A cradle hangs between a fixed housing and a far support. The support slides onto the cradle's trunnion first, and the gap left under it is then filled by this packer.
- Gap: 4 mm nominal; the real height is measured on each table.
- Above: the support's flat sole, 180 × 44 mm. Below: a ground base plate.
- Four M10 screws pass through at 68 mm either side of the sole's centre and 12 mm to front and back.
- Two 10 mm dowels pass through at 80 mm either side, on the centre line. Their holes are reamed through support and base with the packer in place.
- The support presses down with 4.2 kN besides the pull of its screws.
- It must not tilt or bend the support when the screws are tightened.
- Surroundings are wet with coolant. 300 a year.

The packer takes up the height errors of housing, cradle and support, so the support can be screwed down without bending the trunnion. Its thickness is the size that matters most, and grinding reaches it. I laser cut it from S355 plate, tumble off the burrs and grind both faces parallel, at 4 mm nominal.

It is one plate of 180 × 44 mm, the full size of the sole. Two separate pads would have to be ground to exactly the same height. The area left between the holes is about 7,350 mm², so the cradle's load adds only 4,200 / 7,350 = 0.6 MPa.

All six holes are 11 mm. That clears the M10 screws, and it leaves 0.5 mm round the dowels, so the reamer cuts only support and base and the packer never decides where the support stands. At least 4.5 mm of steel remains between any hole and the edge.

The part in CadQuery (millimetres):

```python
"""Packer, drawn where it lies in the table: the sole's centre is at X 0, Y 464, and Z 0 is the face on the base plate."""

import cadquery as cq

CLEAR = {5: 5.5, 6: 6.6, 8: 9, 10: 11}
SUPPORT_Y = 442
SUPPORT_T = 44
FOOT_HALF = 90
PACKER_T = 4  # ground to the gap that is left under the support as it hangs on the trunnion
SUPPORT_SCREWS = [(x, SUPPORT_Y + SUPPORT_T / 2 + y) for x in (-68, 68) for y in (-12, 12)]
SUPPORT_DOWELS = [(x, SUPPORT_Y + SUPPORT_T / 2) for x in (-80, 80)]  # reamed through support and base once aligned; the packer's own holes clear the dowels

result = (
    cq.Workplane("XY", origin=(0, SUPPORT_Y + SUPPORT_T / 2, 0))
    .rect(2 * FOOT_HALF, SUPPORT_T)
    .extrude(PACKER_T)
    .edges("|Z")
    .fillet(2)
    .faces(">Z")
    .workplane(origin=(0, 0, 0))
    .pushPoints(SUPPORT_SCREWS + SUPPORT_DOWELS)
    .hole(CLEAR[10])
)
```
